Behind the suction mouth of a robot vacuum, a flexible strip is needed to stop dirt that the roller throws back and to steer it to the mouth. It sits in a straight slot in the ABS roller guard, 156 mm long, 2 mm wide at the guard's underside and 3 mm wide at 2 mm depth, with that underside 9 mm above the floor and the mouth's rear edge 6.5 mm ahead of the slot's centre. The guard rides on the roller's hinged unit, which the bristles carry at that height; as they give or wear, the slot can sink by up to 1.8 mm before a stop holds it. It must clear hard floors, yield to rug edges and grit, and stay in place as the robot drives both ways; 100,000 a year.

The section is the same from end to end, so an extruded profile cut to 155.6 mm does the job without a mould. A thermoplastic elastomer bends over grit and recovers.

The top is a dovetail 2 mm high, 2.04 mm wide at the neck and 3.04 mm at the top. That is a hair more than the slot, but an extruded elastomer varies by 0.1 mm or more, so some strips will grip and others sit a little loose. What holds them all is the dovetail's top, which is about 0.5 mm wider on each side than the slot's mouth. Shoulders 4.8 mm wide rest against the guard's underside and stop the strip from rocking.

Below them the blade tapers from about 3 mm to 1.1 mm, so it bends mostly near its tip. It leans forward and guides stopped dirt toward the mouth. The tip hangs 6.2 mm below the guard, 2.8 mm above the floor. If a rug drags the blade upright, it grows about 0.6 mm taller and still clears a hard floor by 2.2 mm, as long as the bristles hold the guard at its height.

With the guard sunk by 1.8 mm, the tip still clears the floor by 1 mm, and by about 0.4 mm when upright. This sets the blade's height: if it hung 1.2 mm lower, its tip would then reach 0.2 mm below the floor's level, and about 1 mm when upright. The price is a wider gap in ordinary driving: with the guard at its height, the tip hangs 2.8 mm above the floor instead of 1.6 mm, and grit and crumbs smaller than that can slip under. The shorter blade is also about twice as stiff. Before the extrusion die is ordered, a sample strip of this section must show that it still stops enough of what the roller throws back, and that it yields to grit and rug edges.

CAD program (FreeCAD, mm):

```python
"""Guard lip."""

import FreeCAD as App
import Part
from FreeCAD import Vector

MOUTH_X = 78

LIP_L = 2 * MOUTH_X - 0.4
# The blade is short enough to clear the floor, even upright, when the guard has sunk to its stop
LIP_SECTION = [(-1.52, 2), (-1.02, 0), (-2.4, 0), (-2.4, -1.4), (1.2, -6.2), (2.2, -5.8), (1, -1.4), (2.4, -1.2), (2.4, 0), (1.02, 0), (1.52, 2)]

points = [Vector(-LIP_L / 2, y, z) for y, z in LIP_SECTION]
lip = Part.Face(Part.makePolygon(points + points[:1])).extrude(Vector(LIP_L, 0, 0))

result = lip
Part.show(result)
```
